Job: carry and guard the two front rotors of a 27 g toy quadcopter, and serve as its front feet. It must take falls from 1 m.

Datum: midway between all four rotors, on the floor that the hull stands on, y aft, z up, in mm.
- Motors: 6 diameter, 15 long, upright at (±26.5, -26.5), upper face z 21.5. Each lifts 0.1 N and sends two 0.45 leads from below to the body.
- Propellers: 31 across, blades between z 23.5 and 27.1.
- Body: two half-round saddles for a 3.2 shaft at y -12.7, z 24.7, each 1.3 wide at x ±4.95. Two posts at (±2.5, -16.2) end at z 24.7 and take 1.4 screws.
- The body's underside, z 8.5, must stay off the ground.
- In a hull, each guard enters a 36.4 bore, seat at z 20.7, with a 4.6 slot toward the body.
- A foam wing needs a holding point on each outer side.

Quantity: 100,000 yearly.

Guard, motor mount and foot are wanted at almost no weight, so I mould both sides as one piece in polypropylene, which flexes in a fall instead of cracking.

Each ring has a 0.7 mm wall and a flared mouth, 36 mm across to enter the hull's bore. It leaves about 0.8 mm around the propeller. The motor pushes into a sleeve with four crush ribs, 0.2 mm tight. A stirrup closes the sleeve and forms the foot at z 4.5, 4 mm below the body.

Two thin spokes and one arm hold the sleeve. The arm is 3.4 mm wide and channelled underneath, so the leads lie inside it. Both arms end in a 3.2 mm shaft, and a deep lug screwed to the posts draws it into the saddles. The wing's tabs reach 18.1 mm from the rotor axis, just inside the bore. The lip is notched above them for the mould's steel.

CAD program (build123d, mm):

```python
"""Front duct frame."""

import functools
import math
from build123d import *

ROTOR = 26.5  # rotor axes from the middle, each way
SHAFT_Y, SHAFT_Z, SHAFT_D = 12.7, 24.7, 3.2  # cross shaft: how far ahead of the middle, its height and its diameter
DRAFT = 1
SHUT_OFF = 3
RING_R, RING_WALL, RING_Z, RING_TOP, LIP_R = 17, 0.7, 20.8, 26.8, 18
FLARE_Z = 25.2  # where the bell mouth begins
SPOKE_D, SPOKE_ANGLE, SPOKE_RISE, SPOKE_Z = 1.2, 120, 18, 16.1  # their axes climb from SPOKE_Z on the rotor axis
SLEEVE_R, SLEEVE_TOP, FOOT_Z, FOOT_WALL, FOOT_ROUND = 3.9, 20.8, 4.5, 0.8, 2.6
STIRRUP_W, WINDOW_TOP = 4.4, 12.5
BORE_DRAFT, STIRRUP_DRAFT = 0.6, 0.8
ARM_W, ARM_ABOVE, ARM_BELOW = 3.4, 1.1, 2.1
GROOVE_W, GROOVE_ROOF = 1.5, 0.3  # the motor leads lie in the arm
CLIP_U, CLIP_L, CLIP_W, CLIP_T = 12.5, 1.8, 0.8, 0.8  # a clip under a window of the arm keeps them there
KNEE_NOTCH_W = 3.8
TAB_ANGLE, TAB_W, TAB_T, TAB_R, TAB_NOTCH_W = 10, 2.2, 0.8, 18.1, 2.8
KNEE_U = (ROTOR - SHAFT_Y) * math.sqrt(2)  # rotor axis to the shaft's end, along the arm
LUG_H, LUG_T, LUG_HALF, LUG_END, LUG_SCREW = 1.9, 1.1, 4.9, -18.6, (2.5, -16.2)  # its height, and what is left under the screws
GATE_PIP_D, GATE_PIP_TOP = 1.6, RING_TOP + 0.1
MOTOR_D, MOTOR_L, MOTOR_TOP = 6, 15, 21.5
MOTOR_GRIP, CRUSH_ANGLES, CRUSH_D = 0.2, (60, 120, 240, 300), 1  # ribs over the windows pinch the can by so much at half their height
CLEAR_D = 1.6
SCREW_HEAD_D = 2.7
LOW = (Align.CENTER, Align.CENTER, Align.MIN)


def tan(degrees):
    return math.tan(math.radians(degrees))


def both_sides(half):
    """A plan outline from its left half, bow first."""
    return [*half, *((-x, y) for x, y in reversed(half))]


def pair(at):
    return [(at[0], at[1]), (-at[0], at[1])]


def anticlockwise(points):
    turn = sum(a[0] * b[1] - a[1] * b[0] for a, b in zip(points, [*points[1:], points[0]]))
    return list(points) if turn > 0 else list(points)[::-1]


def outline(points, plane=Plane.XY, corner=0):
    """A flat face through the points, facing along the plane's normal."""
    with BuildSketch(plane) as sketch:
        Polygon(*anticlockwise(points), align=None)
        if corner:
            fillet(sketch.vertices(), corner)
    return sketch.sketch


def spoke_z(radius):
    return SPOKE_Z + radius * tan(SPOKE_RISE)


def duct_place(side, end):
    """Where a duct stands, its own x pointing along the arm; end is -1 in front and 1 at the rear."""
    return Location((side * ROTOR, end * ROTOR, 0), math.degrees(math.atan2(-end, -side)))


def tab_turn(side):
    """From a front duct's arm to its tab."""
    return -side * (135 + TAB_ANGLE)


def lead_groove():
    """Under the arm, from the sleeve to the shaft."""
    bend, roof = RING_R - 0.1, SHAFT_Z - SHAFT_D / 2 - 0.1
    start, end = SLEEVE_R + 0.05, KNEE_U + ARM_W
    side = [(start, spoke_z(start) + GROOVE_ROOF), (bend, spoke_z(bend) + GROOVE_ROOF), (KNEE_U - 1, roof), (end, roof), (end, WINDOW_TOP), (start, WINDOW_TOP)]
    with BuildPart() as part:
        extrude(outline(side, Plane.XZ), GROOVE_W, both=True)
        front = both_sides([(GROOVE_W / 2 + (SPOKE_Z - z) * tan(DRAFT), z) for z in (WINDOW_TOP, SHAFT_Z)])
        extrude(outline(front, Plane.YZ), end, mode=Mode.INTERSECT)
    return part.part


CLIP_Z = spoke_z(CLIP_U + CLIP_L / 2) - ARM_BELOW


def clip_window():
    """Through the arm's roof, down to the clip."""
    with BuildPart() as part:
        with BuildSketch(Plane((CLIP_U, 0, CLIP_Z + CLIP_T))):
            Rectangle(CLIP_L + 0.2, GROOVE_W)
        extrude(amount=ARM_BELOW + ARM_ABOVE, taper=-DRAFT)
    return part.part


def motor_bore():
    """The motor's seat with its lead-in, its crush ribs, and room for the leads under it."""
    seat, floor, mouth = MOTOR_TOP - MOTOR_L, (1.1, FOOT_Z + FOOT_WALL), SLEEVE_TOP - 1
    low = MOTOR_D / 2
    waist = low + (WINDOW_TOP - seat) * tan(STIRRUP_DRAFT)
    high = waist + (mouth - WINDOW_TOP) * tan(BORE_DRAFT)
    with BuildPart() as part:
        with BuildSketch(Plane.XZ):
            with BuildLine():
                Polyline((low - 0.55, seat), (low, seat), (waist, WINDOW_TOP), (high, mouth), (high + 0.1, SLEEVE_TOP), (0, SLEEVE_TOP), (0, floor[1]), floor)
                TangentArc(floor, (low - 0.55, seat), tangent=(1, 0))
            make_face()
        revolve(axis=Axis.Z)
        tall, ring = mouth - WINDOW_TOP, (MOTOR_D - MOTOR_GRIP + CRUSH_D) / 2
        foot, neck = (CRUSH_D / 2 + way * tall / 2 * tan(BORE_DRAFT) for way in (1, -1))
        with Locations(*(Rot(0, 0, turn) * Pos(ring, 0, WINDOW_TOP) for turn in CRUSH_ANGLES)):
            Cone(foot, neck, tall, align=LOW, mode=Mode.SUBTRACT)
            with Locations((0, 0, tall)):
                Cone(neck, 0.1, SLEEVE_TOP - mouth, align=LOW, mode=Mode.SUBTRACT)
    return part.part


def sleeve_windows():
    """Two windows, which leave a stirrup under the motor."""
    top, reach = STIRRUP_W / 2, SLEEVE_R + 1
    foot = top - (WINDOW_TOP - FOOT_Z + 1) * tan(SHUT_OFF)
    with BuildPart() as part:
        extrude(outline([(foot, FOOT_Z - 1), (top, WINDOW_TOP), (reach, WINDOW_TOP), (reach, FOOT_Z - 1)], Plane.YZ), reach, both=True)
        mirror(about=Plane.XZ)
    return part.part


def tab_pad():
    """The flat on the ring between tab and notch, drafted against the ring's own lean."""
    with BuildPart() as part:
        for z, wide, proud in ((RING_Z + TAB_T / 2, TAB_W, 0.17), (FLARE_Z, TAB_NOTCH_W, 0.1)):
            with BuildSketch(Plane((RING_R + proud, 0, z))):
                Rectangle(RING_WALL - 0.1, wide, align=(Align.MAX, Align.CENTER))
        loft()
    return part.part


@functools.cache
def duct(tab=None):
    """Ring, spokes, arm and motor sleeve about the rotor axis; tab is the turn from the arm to the ring's tab."""
    inner = RING_R - RING_WALL
    lean = (FLARE_Z - RING_Z) * tan(DRAFT)
    waist = spoke_z(SLEEVE_R)
    with BuildPart() as part:
        with BuildSketch(Plane.XZ):  # ring with its bell mouth
            with BuildLine():
                Polyline((inner + lean, FLARE_Z), (inner, spoke_z(inner)), (inner, RING_Z), (RING_R, RING_Z), (RING_R + lean, FLARE_Z))
                TangentArc((RING_R + lean, FLARE_Z), (LIP_R, RING_TOP - RING_WALL), tangent=(tan(DRAFT), 1))
                Line((LIP_R, RING_TOP - RING_WALL), (LIP_R, RING_TOP))
                TangentArc((inner + lean, FLARE_Z), (LIP_R, RING_TOP), tangent=(tan(3 * DRAFT), 1))
            make_face()
        revolve(axis=Axis.Z)
        with BuildSketch(Plane.XZ):  # sleeve, closed by a rounded foot
            with BuildLine():
                heel = SLEEVE_R - (waist - FOOT_Z - FOOT_ROUND) * tan(DRAFT)
                Polyline((heel - FOOT_ROUND, FOOT_Z), (0, FOOT_Z), (0, SLEEVE_TOP), (SLEEVE_R - (SLEEVE_TOP - waist) * tan(DRAFT), SLEEVE_TOP), (SLEEVE_R, waist), (heel, FOOT_Z + FOOT_ROUND))
                TangentArc((heel - FOOT_ROUND, FOOT_Z), (heel, FOOT_Z + FOOT_ROUND), tangent=(1, 0))
            make_face()
        revolve(axis=Axis.Z)
        start, end = SLEEVE_R - 0.45, RING_R - RING_WALL / 2
        for turn in (SPOKE_ANGLE, -SPOKE_ANGLE):
            with BuildSketch(Rot(0, 0, turn) * Plane((start, 0, spoke_z(start)), z_dir=(1, 0, tan(SPOKE_RISE))).location):
                Circle(SPOKE_D / 2)
            extrude(amount=(end - start) / math.cos(math.radians(SPOKE_RISE)))
        with Locations((RING_R, 0, SHAFT_Z)):  # the lip is open above the arm
            Box(4, KNEE_NOTCH_W, 4, align=LOW, mode=Mode.SUBTRACT)
        with BuildSketch(Plane.XZ, mode=Mode.PRIVATE) as side_view:  # arm, rising outside the ring to the shaft
            with BuildLine():
                knee, root, heel = ARM_W / 2, MOTOR_D / 4, RING_R + 0.3
                top, under = Vector(KNEE_U, SHAFT_Z) + Vector(knee, 0).rotate(Axis.Z, 120), Vector(KNEE_U, SHAFT_Z) + Vector(knee, 0).rotate(Axis.Z, -45)
                Polyline(under, (heel, spoke_z(heel) - ARM_BELOW), (root, spoke_z(root) - ARM_BELOW), (root, spoke_z(root) + ARM_ABOVE), (end, spoke_z(end) + ARM_ABOVE), (end, SHAFT_Z), top)
                ThreePointArc(top, (KNEE_U + knee, SHAFT_Z), under)
            make_face()
        with BuildPart():
            extrude(side_view.sketch, ARM_W / 2, both=True)
            for side in (1, -1):  # draft on the knee's cheeks
                wedge = [(side * ARM_W / 2, SHAFT_Z), (side * (ARM_W / 2 - 6 * tan(DRAFT)), SHAFT_Z - 6), (side * ARM_W, SHAFT_Z - 6), (side * ARM_W, SHAFT_Z)]
                extrude(outline(wedge, Plane.YZ.offset(end)), 6, mode=Mode.SUBTRACT)
        add(lead_groove(), mode=Mode.SUBTRACT)
        add(clip_window(), mode=Mode.SUBTRACT)
        with Locations((CLIP_U, GROOVE_W / 2 - CLIP_W, CLIP_Z)):
            Box(CLIP_L, CLIP_W + 0.2, CLIP_T, align=(Align.CENTER, Align.MIN, Align.MIN))
        add(motor_bore(), mode=Mode.SUBTRACT)
        add(sleeve_windows(), mode=Mode.SUBTRACT)
        if tab is not None:
            with Locations(Rot(0, 0, tab)):
                with Locations((RING_R, 0, FLARE_Z)):  # the lip is open above the tab
                    Box(4, TAB_NOTCH_W, 4, align=LOW, mode=Mode.SUBTRACT)
                add(tab_pad())
                with Locations((inner + 0.3, 0, RING_Z)):
                    Box(TAB_R - inner - 0.3, TAB_W, TAB_T, align=(Align.MIN, Align.CENTER, Align.MIN))
    return part.part


def shaft_plane(end):
    return Plane((0, end * SHAFT_Y, SHAFT_Z), x_dir=(0, 1, 0), z_dir=(1, 0, 0))


FRONT_GATE = (0, -SHAFT_Y - 1)

with BuildPart() as part:
    for side in (1, -1):
        with Locations(duct_place(side, -1)):
            add(duct(tab_turn(side)))
    with BuildSketch(shaft_plane(-1)):
        Circle(SHAFT_D / 2)
    extrude(amount=SHAFT_Y, both=True)
    with BuildSketch(Plane.XY.offset(SHAFT_Z)):  # a deep lug, whose screws draw the shaft into its saddles
        with Locations((0, (LUG_END - SHAFT_Y) / 2)):
            Rectangle(2 * LUG_HALF, -LUG_END - SHAFT_Y)
        fillet(vertices().group_by(Axis.Y)[0], -LUG_END + LUG_SCREW[1] - 0.1)
    extrude(amount=LUG_H, taper=DRAFT)
    with Locations(*((x, y, SHAFT_Z + LUG_T) for x, y in pair(LUG_SCREW))):
        Cylinder(CLEAR_D / 2, 4, mode=Mode.SUBTRACT)
        Cylinder(SCREW_HEAD_D / 2 + 0.15, LUG_H, align=LOW, mode=Mode.SUBTRACT)
    with Locations((*FRONT_GATE, SHAFT_Z)):
        Cone(GATE_PIP_D / 2 + 0.1, GATE_PIP_D / 2, GATE_PIP_TOP - SHAFT_Z, align=LOW)

result = part.part
```
